We need the heel spring of a passive prosthetic foot. It joins the main spring, the keel, at the toes only. Datum: floor and vertical ankle axis.

A 1 mm elastic bond lies on top of the toes. Its mid-plane is 5.4 mm up at 124 ahead and rises 10° forwards. Four 4.05 mm pins enter 2 mm, ±12.5 across, 18 and 32 along. The two tips, 3 mm thick at 124 ahead and 8.2 apart, end on a 23.5 mm radius centred 143.5 ahead, inside wrapped caps. The keel's outline is 56.6 wide at 104 ahead.

The keel's underside is 12 mm up at 47 ahead, 18.5 at 15 ahead and 25 at 13 behind. The shell leaves 72 mm behind the axis and 50 mm of heel width.

The heel must give 15 mm under 1,000 N, each side separately on slopes. At 53 behind it takes 2,240 N proof, and twice that unbroken. Yearly: 3,000.

Fifteen millimetres of give and 4,480 N without a break call for a long leaf that stiffens as it bends. With the bond at the toes, the whole length is free. Under load the arch, 13 mm high, closes on the keel from the front and shortens the working leaf.

Carbon and epoxy are laid up as a wide blank and cured in a heated matched tool; outline, slots and pin holes are then milled. Thickness therefore changes only along the length: 5.3 mm at 46 ahead, 4.8 at 10 behind, 3.1 at the heel tip. I estimate about 900 MPa at proof against about 1,000; twice the load may break it, so it must be tested.

The heel is 45.2 mm wide. Slots 2.5 mm wide let each side bend alone, and a 19.5 mm bridge between heel slot and toe slot keeps the plate in one piece. The outer edges are rounded 0.8 mm, and a chamfer beside the toe slot spares the wrap.

The model, in FreeCAD:

```python
"""Sole plate."""

import FreeCAD as App
import Part
from FreeCAD import Vector
from math import asin, cos, pi, radians, sin, tan

SOLE_ROWS = [(67, 4.3, 3.1), (53, 3.4, 3.3), (36, 6, 4), (10, 11.4, 4.8), (-18, 13, 5.2), (-46, 10.2, 5.3), (-76, 5.3, 4.8), (-102, 3.7, 3.6)]
SOLE_PLAN = [(21.7, 28), (20.5, 2), (22.5, -32), (26.5, -72)]
HEEL_END, HEEL_HALF, HEEL_CORNER = 64.5, 22.6, 14
BALL_HALF, BALL_AT = 28.3, -104
TOE_RADIUS, TOE_CENTRE = 23.5, -143.5
EDGE_ROUND = 0.8
BLANK_HALF = 31  # of the spring's side profile, before the outline trims it
TOE_ROOT = (-124, 5.4)
TOE_SPRING = 10
TOE_THICK = 3  # each spring, at the cap's mouth
TOE_TAPER = 1  # degrees by which each spring thins toward its tip
TOE_RUN = 47  # of the untrimmed springs
BOND_THICK = 1
PIN_DIA = 4
PIN_ACROSS, PIN_RUNS = 12.5, (18, 32)
WRAP_FROM = 1.5
TOE_EASE, EASE_OFFSET = 0.6, 1  # the chamfer that spares the wrap beside the slot, and its cutter's distance from the slot's wall
SLOT = 2.5
SOLE_SLOT_END = -72
HEEL_SLOT_END = -50
FLARE_FROM, FLARE_TO, FLARE_HALF = -109, -121, 4.1
FLARE_DRAFT = 0.6
TOES = App.Placement(Vector(0, *TOE_ROOT), App.Rotation(Vector(1, 0, 0), -TOE_SPRING))
FAR = 200
X_AXIS = Vector(1, 0, 0)


def toe_point(run, outer=True):
    """A point on the sole plate, so far ahead of the caps' mouths, in the toes' frame."""
    return Vector(0, -run, -(BOND_THICK / 2 + outer * (TOE_THICK - run * tan(radians(TOE_TAPER)))))


def clamped_spline(points, start, end):
    """The cubic spline through the points, spaced by chord length, with the given derivatives at its ends."""
    last = len(points) - 1
    steps = [(b - a).Length for a, b in zip(points, points[1:])]
    slopes = [start] + [Vector()] * (last - 1) + [end]
    # Equal curvature on both sides of each inner point; the iteration halves the error at least
    for _ in range(60):
        for i in range(1, last):
            h, k = steps[i - 1], steps[i]
            chords = (points[i] - points[i - 1]) * (3 * k / h) + (points[i + 1] - points[i]) * (3 * h / k)
            slopes[i] = (chords - slopes[i - 1] * k - slopes[i + 1] * h) * (0.5 / (h + k))
    poles = [points[0], points[0] + start * (steps[0] / 3)]
    for i in range(1, last):
        h, k = steps[i - 1], steps[i]
        before = points[i - 1] + slopes[i - 1] * (h / 3)
        after = points[i] - slopes[i] * (h / 3)
        poles.append(after + (after - before) * (k / h))
    poles += [points[last] - end * (steps[-1] / 3), points[last]]
    knots = [sum(steps[:i]) for i in range(last + 1)]
    curve = Part.BSplineCurve()
    curve.buildFromPolesMultsKnots(poles, [4] + [1] * (last - 1) + [4], knots, False, 3)
    return curve


def spring_faces(rows):
    """The curved part of a spring: its tool face through the rows, and its other face one thickness behind."""
    faces = []
    for outer in (False, True):
        root, tip = (TOES.multVec(toe_point(run, outer)) for run in (0, TOE_RUN))
        points = [Vector(0, y, z) for y, z, _ in rows]
        if faces:
            tool = faces[0]
            edge = tool.toShape()
            points = [p + X_AXIS.cross(edge.tangentAt(tool.parameter(p))) * row[2] for p, row in zip(points, rows)]
        way = points[1] - points[0]
        faces.append(clamped_spline([*points, root], way.normalize(), (tip - root).normalize()))
    return faces


def face_of(edges):
    """The flat face within the edges, given in order round it."""
    return Part.Face(Part.Wire(edges))


def side_profile():
    """The section of a spring between its two faces."""
    upper, lower = spring_faces(SOLE_ROWS)
    upper_tip, lower_tip = (TOES.multVec(toe_point(TOE_RUN, outer)) for outer in (False, True))
    profile = face_of([
        upper.toShape(),
        Part.makeLine(upper.EndPoint, upper_tip),
        Part.makeLine(upper_tip, lower_tip),
        Part.makeLine(lower_tip, lower.EndPoint),
        lower.toShape(),
        Part.makeLine(lower.StartPoint, upper.StartPoint),
    ])
    return profile.translated(Vector(-BLANK_HALF, 0, 0))


def plan():
    """The whole outline of the sole plate, seen from above."""
    heel = Vector(HEEL_HALF - HEEL_CORNER, HEEL_END, 0)
    corner_centre = heel - Vector(0, HEEL_CORNER, 0)
    corner_end = corner_centre + Vector(HEEL_CORNER, 0, 0)
    corner = Part.Arc(heel, corner_centre + Vector(cos(pi / 4), sin(pi / 4), 0) * HEEL_CORNER, corner_end)

    ball = Vector(BALL_HALF, BALL_AT, 0)
    side = Part.BSplineCurve()
    side.interpolate(Points=[corner_end, *[Vector(x, y, 0) for x, y in SOLE_PLAN], ball],
                     InitialTangent=Vector(0, -1, 0), FinalTangent=Vector(0, -1, 0))

    # From the ball of the foot round to the toe tip: two tangent arcs
    length, step = BALL_AT - TOE_CENTRE, BALL_HALF - TOE_RADIUS
    flank = (length**2 + BALL_HALF**2 - TOE_RADIUS**2) / (2 * step)
    turn = asin(length / (flank - TOE_RADIUS))
    flank_centre = ball - Vector(flank, 0, 0)
    middle, joint = (flank_centre + Vector(cos(a), -sin(a), 0) * flank for a in (turn / 2, turn))

    half = [corner.toShape(), side.toShape(), Part.Arc(ball, middle, joint).toShape()]
    toe = Part.Arc(joint, Vector(0, TOE_CENTRE - TOE_RADIUS, 0), Vector(-joint.x, joint.y, 0))
    back = Part.makeLine(Vector(-heel.x, heel.y, 0), heel)
    return face_of([back, *half, toe.toShape(), *[edge.mirror(Vector(), X_AXIS) for edge in half[::-1]]])


def through(face):
    return face.translated(Vector(0, 0, -FAR)).extrude(Vector(0, 0, 2 * FAR))


def flare_half(y):
    """Half the gap between the toes."""
    return FLARE_HALF + (FLARE_TO - y) * tan(radians(FLARE_DRAFT))


def slot_face(end, way, edge):
    """A slot with a round end at y = end, bulging along way, and its right side along the edge's points."""
    right = [Vector(SLOT / 2, end, 0)] + [Vector(x, y, 0) for x, y in edge]
    left = [Vector(-p.x, p.y, 0) for p in right]
    corners = right + left[::-1]
    sides = [Part.makeLine(a, b) for a, b in zip(corners, corners[1:])]
    arc = Part.Arc(left[0], Vector(0, end + way * SLOT / 2, 0), right[0])
    return face_of([*sides, arc.toShape()])


def toe_slot():
    """The slot from the toes back to its end. It opens out between the toes to make room for the caps."""
    tip = TOE_CENTRE - TOE_RADIUS - 5
    return slot_face(SOLE_SLOT_END, 1, [(SLOT / 2, FLARE_FROM), (FLARE_HALF, FLARE_TO), (flare_half(tip), tip)])


def rim_edges(part):
    """The edges where a spring's two faces meet its trimmed side."""
    edges = []
    for edge in part.Edges:
        box = edge.BoundBox
        if box.YLength > 0.1 or (box.XLength > 0.1 and box.YMin > HEEL_END - 0.1):
            edges.append(edge)
    return edges


def ease_line(side):
    """Where the chamfer runs along the left toe (side 1) or right toe (side -1): its two ends on the outer face, in the toes' frame."""
    ends = [toe_point(run) for run in (WRAP_FROM, TOE_RUN)]
    return [Vector(side * (flare_half(TOES.multVec(p).y) - EASE_OFFSET), p.y, p.z) for p in ends]


def toe_chamfer(side):
    # What the chamfer takes off one of the spring's two toes
    root, tip = ease_line(side)
    along = tip - root
    outward = Vector(-1, 0, 0).cross(root - tip)
    face = App.Placement(root, App.Rotation(along, outward.cross(along), outward, "XZY"))
    depth = 2.5 * TOE_EASE
    wide = EASE_OFFSET + 2 * TOE_EASE
    narrow = wide - depth
    top, bottom = TOE_EASE, TOE_EASE - depth
    section = Part.Face(Part.makePolygon([
        Vector(0, -narrow, bottom), Vector(0, narrow, bottom),
        Vector(0, wide, top), Vector(0, -wide, top), Vector(0, -narrow, bottom),
    ]))
    run = section.extrude(Vector(along.Length, 0, 0))
    # The round end is the half of a cone behind the root
    behind = Part.makeBox(2 * wide, 4 * wide, 4 * wide, Vector(-2 * wide, -2 * wide, -2 * wide))
    end = Part.makeCone(narrow, wide, depth, Vector(0, 0, bottom)).common(behind)
    return run.fuse(end).removeSplitter().transformed((TOES * face).toMatrix())


def make_sole_plate():
    """The heel spring: it runs the foot's whole length, and is fast to the keel at the toes only."""
    sole = side_profile().extrude(Vector(2 * BLANK_HALF, 0, 0))
    sole = sole.common(through(plan())).removeSplitter()
    sole = sole.makeFillet(EDGE_ROUND, rim_edges(sole))
    heel_slot = slot_face(HEEL_SLOT_END, -1, [(SLOT / 2, HEEL_END + SLOT)])
    for slot in (toe_slot(), heel_slot):
        sole = sole.cut(through(slot))
    for side in (1, -1):
        sole = sole.cut(toe_chamfer(side))
    for side in (1, -1):
        for run in PIN_RUNS:
            pin = Part.makeCylinder(PIN_DIA / 2, 2 * TOE_THICK, Vector(side * PIN_ACROSS, -run, -2 * TOE_THICK))
            sole = sole.cut(pin.transformed(TOES.toMatrix()))
    return sole.removeSplitter()


result = make_sole_plate()
Part.show(result)
```
